Please design the block that joins a ball nut to the vertical slide it moves. Take the screw's axis as origin.

The nut's body is 32 mm in diameter and reaches 38 mm beyond its flange. The flange has four screw holes for M4, on 36.4 × 21 mm, with the longer side across. The slide's flat underside lies 19.5 mm in front of the axis and starts 14 mm from the flange's face, beside the nut's body. Its four M4 screws come from the front, 20 mm either side of the axis, at 20 and 32 mm from the flange's face.

Guide blocks on both sides leave 51 mm between them, and the housing's floor is 29.5 mm behind the axis. The screw pushes or pulls with up to 340 N. Screw and guides are never perfectly in line when they come together, and the nut must not be forced sideways. One per machine, 300 a year.

Alignment comes first. The bore is 32.4 mm, so the nut has 0.2 mm all round, finds the screw's own line, and is then tightened by its flange. The flange's face carries the force, not the bore.

The block is 49 mm wide, which leaves 1 mm to each guide block, 39 mm deep and 38 mm long, as far as the nut's body reaches. The bore leaves 3.3 mm of wall in front and behind.

The flange's threads are 9 mm deep and end before the slide's screws begin, so the two sets don't meet. The 340 N act 19.5 mm from the slide and tilt the block with 6.6 N m; spread over the 24 mm of its foot that the slide covers, that loads a screw with less than 200 N.

It is milled from a sawn block of 6061-T6 and tumbled. Hidden under a cover, it gets no coating.

The model, in CadQuery:

```python
"""Nut block. x runs along the screw from the flange's face, z forward from the housing's floor; the screw's axis is at y = 0, z = 29.5."""

import cadquery as cq

Z_SHELF = (28, 36)
Z_SCREW_W = 29.5
SMALL_TOP = 13
Z_WEB = Z_SHELF[1] + SMALL_TOP
Z_INNER_W = 49
NUT_U = 476
NUT_FLANGE_T = 10
NUT_L = 48
NUT_D = 32
NUT_HOLES = (36.4, 21)
NUT_BOLT_V = 20
NUT_BOLT_U = (506, 518)
PITCH = {3: 0.5, 4: 0.7, 5: 0.8, 6: 1.0, 8: 1.25}
BOTH = (-1, 1)


def tap(places, m, depth):
    """The cutters for blind tapped holes, sunk from a workplane that faces out of the part."""
    pitch = PITCH[m]
    thread = places.circle(m / 2).extrude(-depth)
    drill = places.circle((m - pitch) / 2).extrude(-(depth + 1.6 * pitch))
    return thread.union(drill)


NUT_BOLTS = [(u, side * NUT_BOLT_V) for u in NUT_BOLT_U for side in BOTH]


def make_nut_block():
    length = NUT_L - NUT_FLANGE_T
    part = (
        cq.Workplane("XY", origin=(0, 0, 10))
        .box(length, Z_INNER_W, Z_WEB - 10, centered=(False, True, False))
        .edges("|X")
        .fillet(1)
    )

    # the nut finds the screw's line before its flange is tightened
    bore = cq.Workplane("YZ", origin=(0, 0, Z_SCREW_W)).circle((NUT_D + 0.4) / 2).extrude(length)
    part = part.cut(bore)
    part = part.faces("<X").edges(cq.selectors.RadiusNthSelector(-1)).chamfer(0.5)

    flange_face = cq.Workplane(cq.Plane(origin=(0, 0, Z_SCREW_W), xDir=(0, 1, 0), normal=(-1, 0, 0)))
    part = part.cut(tap(flange_face.rarray(*NUT_HOLES, 2, 2), 4, 9))

    web_face = cq.Workplane("XY", origin=(-NUT_U - NUT_FLANGE_T, 0, Z_WEB))
    return part.cut(tap(web_face.pushPoints(NUT_BOLTS), 4, 8))


result = make_nut_block()
```
